- An upright panel of a drawer cabinet, 560 mm deep, standing between a bottom and a top whose inner faces are 16 and 984 mm above the cabinet's underside. Heights below are from that underside, depths from the front edge.
- Dowels, 8 mm, stand 20 mm out of both neighbours at depths 46 and 514. Connector bolts at 110 and 482 end in 15 x 12 mm cams, centred at heights 40 and 950.
- Back: 3 mm thick, front face at depth 541, enters by 6.75 mm, slid in from above.
- Four runners: system screws for 5 mm holes, 12 mm into the wood, at depths 37, 69, 261 and 453, heights 59, 305, 551 and 797.
- Hinge plates: 3.5 mm screws, 13 mm into the wood, at depth 37, heights 244, 276, 724 and 756.
- Next cabinet: 6 mm bolts at depth 300, heights 42 and 967, with 9.5 mm countersunk heads flush inside.
- An open drawer presses down with 228 N near the front edge.
- 1,500 a year.

The cams set the thickness. They need bores 12.5 mm deep, so I take 16 mm MDF, painted white, and keep 3.5 mm behind them. The panel is 968 mm tall, to fill the space between bottom and top.

Everything on the face is cut from the inside in one routing set-up: cam bores, 5 mm runner holes 12.5 deep, and 2.5 mm pilots 13.5 deep for the hinge plates. None of these breaks the outer face. Only the two 6 mm bolt holes go through, countersunk inside.

The back's groove, 3.5 mm wide and 7 deep, runs the full height so that the panel can slide down it.

The end holes are bored in a jig, 8 mm across in the middle of the board, with 4 mm left on either side. Those for dowels are 21 mm deep, 1 mm more than the dowel. Those for bolts are 20 mm deep below and 30 above, and break into the cam bores.

The part in CadQuery (millimetres):

```python
"""Left side. Inner face on z = 0, front edge on x = 0, y up from the carcass's underside."""

import cadquery as cq

DEPTH = 560
HEIGHT = 1000
BOARD = 16
INNER_H = HEIGHT - 2 * BOARD
LEFT = 1
LINK_D, LINK_Y = 6, 300  # holes for the bolts that join neighbouring modules
LINK_SINK = 9.5  # their heads lie flush inside, the lower one below the lowest rail
LINK_Z = (BOARD + 26, HEIGHT - BOARD - 17)
BACK_T, BACK_INSET = 3, 19  # back panel, and its inner face from the rear edge
BACK_Y = DEPTH - BACK_INSET + BACK_T / 2
BACK_GROOVE_W, BACK_GROOVE_DEEP = 3.5, 7
CAM_Y = (110, DEPTH - 78)
CAM_D = 15
CAM_BORE_DEEP = 12.5
TOP_REACH, BOTTOM_REACH = 34, 24  # bolt lengths; the short ones keep the lower cams below the lowest rails
DOWEL_Y = (46, DEPTH - 46)
DOWEL_D, DOWEL_L, DOWEL_IN_FACE = 8, 30, 10
SCREW_L = 15
SCREW_UP = 2
SCREW_PILOT = 2.5
SYSTEM_Y, SYSTEM_PITCH, SYSTEM_D = 37, 32, 5  # the 32 mm cabinet system
EURO_L = 13
STEEL = 1
RAIL_SCREW_Y = [SYSTEM_Y + n * SYSTEM_PITCH for n in (0, 1, 7, 13)]  # two at the front carry the open drawer
RAIL_SCREW_Z = 11
DRAWER_Z = [48 + n * 246 for n in range(4)]
HINGE_Z = (260, HEIGHT - 260)
PLATE_SCREWS = [(SYSTEM_Y, -SYSTEM_PITCH / 2), (SYSTEM_Y, SYSTEM_PITCH / 2)]
PILOT_DEEP = SCREW_L - SCREW_UP + 0.5
RAIL_SCREW_AT = [(y, z + RAIL_SCREW_Z) for z in DRAWER_Z for y in RAIL_SCREW_Y]
LINK_AT = [(LINK_Y, z) for z in LINK_Z]
PLATE_SCREW_AT = [(y, z + dz) for z in HINGE_Z for y, dz in PLATE_SCREWS]
CAM_AT = [(y, z) for z in (BOARD + BOTTOM_REACH, HEIGHT - BOARD - TOP_REACH) for y in CAM_Y]


def side_holes(hand):
    table = [("plate pilots", SCREW_PILOT, PILOT_DEEP, PLATE_SCREW_AT),
             ("system holes for the rails", SYSTEM_D, EURO_L - STEEL + 0.5, RAIL_SCREW_AT),
             ("cam bores", CAM_D, CAM_BORE_DEEP, CAM_AT)]
    return [(what, d, deep, [(hand * y, z) for y, z in places]) for what, d, deep, places in table]


def side_end_holes(hand):
    """Bolt and dowel holes in a side's ends: (mouth, direction, depth)."""
    ends = ((BOARD, 1, BOTTOM_REACH), (HEIGHT - BOARD, -1, TOP_REACH))
    return [((hand * y, z, -BOARD / 2), (0, way, 0), deep) for z, way, reach in ends
            for ys, deep in ((CAM_Y, reach - 4), (DOWEL_Y, DOWEL_L - DOWEL_IN_FACE + 1)) for y in ys]


hand = LEFT

side = (
    cq.Workplane("XY")
    .moveTo(hand * DEPTH / 2, HEIGHT / 2)
    .rect(DEPTH, INNER_H)
    .extrude(-BOARD)
    .moveTo(hand * BACK_Y, HEIGHT / 2)
    .rect(BACK_GROOVE_W, INNER_H)
    .cutBlind(-BACK_GROOVE_DEEP)
)
for _, d, deep, places in side_holes(hand):
    side = side.pushPoints(places).hole(d, deep)
side = side.pushPoints([(hand * y, z) for y, z in LINK_AT]).cskHole(LINK_D, LINK_SINK, 90)
for mouth, way, deep in side_end_holes(hand):
    end_plane = cq.Plane(origin=mouth, xDir=(1, 0, 0), normal=way)
    side = side.cut(cq.Workplane(end_plane).circle(DOWEL_D / 2).extrude(deep))

result = side
```
